A power board carries 22.2 V and up to 150 A just above a painted aluminium plate. If the paint is scratched, a solder tail or a loose strand could short the battery. Design what keeps them apart.

Datum is the board's centre. The board is 90 x 44 mm and its underside is 4 mm above the plate; solder tails stand 1 mm below it. Those nearest the battery socket are 1.6 mm thick and stand at x ±2.5, y ±17.5; of the two at x -2.5, one is plus and the other minus. Four round spacers, 6 mm across, stand on the plate at x ±31, y ±17.5. The battery socket is centred at x -12, y 0. Its flange fills the 4 mm gap and must seat directly on the plate; it measures 31 mm along x and 32 mm along y at its widest. It is a cross: a body of 17 x 32 mm with 4 mm corners, and two ears 9 mm wide that make up the 31 mm.

You may use 104 x 60 mm of the plate. The place sees vibration and -10 to +45 °C, plus the board's own warmth. One per aircraft, 60 a year.

With 3 mm between solder tails and plate there is room for a sheet, but not for a tray with walls. I choose self-adhesive PET film, 0.5 mm thick: it insulates, resists a sharp strand and can't creep about under vibration. It still leaves 2.5 mm of air under the tails.

The sheet is 94 x 49 mm, so it reaches past the board by 2 mm at the ends and 2.5 mm at the sides, where a stray strand would come down. A cross-shaped window clears the socket's flange by at least 1 mm all round, so the flange seats on the plate and not on film. Four 7 mm holes do the same for the spacers, with 0.5 mm to spare round each.

The cross follows the flange: 19 x 34 mm with 5 mm corners, and 33 x 11 mm with 1 mm corners across its middle. A plain window of 33 x 34 mm with 6 mm corners would also bare the plate under two solder tails, at x -2.5, y ±17.5. Each would reach 0.3 mm over the window's edge, and they are of opposite poles, so the sheet would fail there at its one task. With the cross, film reaches 1.6 mm past both tails.

The outline is cut by laser. At 60 a year a punching die would never pay for itself.

CAD program (CadQuery, mm):

```python
"""Insulator."""

import cadquery as cq

SPACER_D = 6
BOARD_R = 2
POWER_HOLES = (31, 17.5)
QS8_X = -12
INSULATOR, INSULATOR_T = (94, 49), 0.5  # between the board's solder tails and the lower plate
INSULATOR_WINDOW = [(19, 34, 5), (33, 11, 1)]  # a cross round the battery socket's flange, which leaves film under the tails beside it: length, width, corner radius
QUARTERS = [(1, 1), (-1, 1), (-1, -1), (1, -1)]


def four(x, y):
    """A point in all four quarters."""
    return [(sx * x, sy * y) for sx, sy in QUARTERS]


def rounded_sheet(length, width, radius):
    """A rounded rectangle of the film's thickness, standing on XY."""
    return (
        cq.Workplane("XY")
        .box(length, width, INSULATOR_T, centered=(True, True, False))
        .edges("|Z")
        .fillet(radius)
    )


sheet = (
    rounded_sheet(*INSULATOR, BOARD_R)
    .faces(">Z")
    .workplane(origin=(0, 0, 0))
    .pushPoints(four(*POWER_HOLES))
    .hole(SPACER_D + 1)
)
for bar in INSULATOR_WINDOW:
    sheet = sheet.cut(rounded_sheet(*bar).translate((QS8_X, 0, 0)))

result = sheet
```
